A floor washer's head rolls on two small rear wheels, and each needs something to stop its axle dropping out when the machine is lifted. In use the floor pushes the axle up into the chassis, so your part carries only wheel and axle, under 20 g, plus the odd snag on a carpet edge.

Take the wheel's middle as datum, x along the axle, y forward. The wheel is 25 mm across and 20 wide. The axle is a 4 mm pin, 30 long, and its underside lies 1.5 mm above the chassis's sole. Nothing may stand below the sole. The sole is flat to 3 mm behind the axle and then slopes up; you may use it to 24 mm forward and 24 mm each side. Toward the head's middle, the well of a screw that holds the head together opens in that area: it is 7.6 mm across, 22.5 mm to the side of the datum and 7 mm forward. That screw is driven before the keeper goes on. It is wet with detergent, and hair collects there, so the wheel must come out for cleaning. We need 600,000 a year.

Only 1.5 mm lies between axle and sole, so the keeper is a flat plate exactly that thick, let into the sole. Acetal suits a thin part that stays wet and touches a steel pin, and a flat plate needs only a simple mould.

The plate is a U, 42 mm wide, open to the rear. Its window is 21.4 mm wide, which leaves 0.7 mm beside the wheel. Each arm covers the last 4.3 mm of the axle. The arms end 2.6 mm behind the axle's centre, just before the sole slopes away. The bridge of the U starts 14 mm forward, clear of the tyre.

Two ST2.2 screws at x ±17, y 9 hold it. They are countersunk, since nothing may stand below the sole, and taking them out frees wheel and axle together. Toward the head's middle the plate covers 2.3 mm of the head screw's well, so the keeper must come off before that screw can be undone.

CAD program (build123d, mm):

```python
"""Axle keeper. x and y are measured from the wheel's middle; z = 0 is the plate's underside, level with the sole and 3.5 mm below the wheel's middle, and z runs up."""

import math
from build123d import *

RIB_DRAFT = 0.6  # ribs, bosses and bores
SCREW_D = 2.9
SMALL_D = 2.2


def tan(degrees):
    return math.tan(math.radians(degrees))


def rect(u0, u1, v0, v1, r=0):
    return [(u0, v0, r), (u1, v0, r), (u1, v1, r), (u0, v1, r)]


def both(places):
    """These places, and their mirror images across x = 0."""
    return [(side * p[0], *p[1:]) for p in places for side in (1, -1)]


KEEPER_SCREWS = both([(17, 9)])
KEEPER_T = 1.5


def point(axis, u, v, w):
    """The point at w along that axis; u and v are the other two coordinates, in the order x, y, z."""
    return Vector({"x": (w, u, v), "y": (u, w, v), "z": (u, v, w)}[axis])


def outline(axis, corners, w, grow=0.0):
    """A closed wire through corners (u, v, radius), moved outward by grow."""
    spots = [Vector(c[0], c[1]) for c in corners]
    hand = math.copysign(1, sum(a.cross(b).Z for a, b in zip(spots, spots[1:] + spots[:1])))
    bends = []
    for k, spot in enumerate(spots):
        come, go = (spot - spots[k - 1]).normalized(), (spots[(k + 1) % len(spots)] - spot).normalized()
        turn = math.atan2(come.cross(go).Z, come.dot(go))
        out = Vector(come.Y + go.Y, -come.X - go.X).normalized() * hand
        spot += out * (grow / math.cos(turn / 2))
        convex = math.copysign(1, turn * hand)
        r = max(corners[k][2] + convex * grow, 0.3) if len(corners[k]) > 2 and corners[k][2] else 0
        reach = r * abs(math.tan(turn / 2))
        bend = (spot - come * reach, spot - out * (convex * r * (1 / math.cos(turn / 2) - 1)), spot + go * reach)
        bends.append([point(axis, p.X, p.Y, w) for p in bend])
    edges = []
    for bend, following in zip(bends, bends[1:] + bends[:1]):
        if (bend[0] - bend[2]).length > 1e-6:
            edges.append(Edge.make_three_point_arc(*bend))
        if (bend[2] - following[0]).length > 1e-6:
            edges.append(Edge.make_line(bend[2], following[0]))
    return Wire(edges)


def prism(axis, corners, start, end, draft=RIB_DRAFT, grow=0.0):
    """An outline extruded from start to end along an axis. It narrows toward end by draft, or widens if that is negative."""
    if not draft:
        return Solid.extrude(Face(outline(axis, corners, start, grow)), point(axis, 0, 0, end - start))
    near, far = outline(axis, corners, start, grow), outline(axis, corners, end, grow - abs(end - start) * tan(draft))
    sides = []
    for a, b in zip(near.edges(), far.edges()):
        if a.geom_type == GeomType.LINE:
            sides.append(Face(Wire.make_polygon([a @ 0, a @ 1, b @ 1, b @ 0])))
        elif ((a.arc_center - b.arc_center).cross(point(axis, 0, 0, 1))).length < 1e-6:
            about = Axis(a.arc_center, (a @ 0 - a.arc_center).cross(a % 0))
            sides.append(Face.revolve(Edge.make_line(a @ 0, b @ 0), math.degrees(a.length / a.radius), about))
        else:
            sides.append(Face.make_surface_from_curves(a, b))
    return Solid(Shell([Face(near), Face(far), *sides])).fix()


def turned(axis, at, profile):
    """A profile of (radius, place along the axis, corner radius), revolved about the axis through at."""
    flat = {"x": "z", "y": "z", "z": "y"}[axis]
    corners = [(p[1], p[0], *p[2:]) for p in profile] if axis == "x" else profile
    return Solid.revolve(Face(outline(flat, corners, 0)), 360, Axis((0, 0, 0), point(axis, 0, 0, 1))).translate(point(axis, at[0], at[1], 0))


def join(*solids):
    add(list(solids))


def cut(*solids):
    add(list(solids), mode=Mode.SUBTRACT)


def sunk(axis, at, face, back, d=SCREW_D):
    """A countersunk clearance hole (ISO 7050 head)."""
    way, head, hole = math.copysign(1, back - face), d * 0.95, d / 2 + 0.15
    return turned(axis, at, [(0, face - way), (head, face - way), (head, face + way * 0.2), (hole, face + way * (0.2 + head - hole)), (hole, back), (0, back)])


def keeper_plan(x, y):
    return rect(x - 21, x + 21, y - 2.6, y + 21, 2)


with BuildPart() as keeper:
    join(prism("z", keeper_plan(0, 0), 0, KEEPER_T, 0))
    cut(prism("z", rect(-10.7, 10.7, -9, 14, 1), -1, 3, 0), *[sunk("z", at, 0, 3, SMALL_D) for at in KEEPER_SCREWS])

result = keeper.part
```
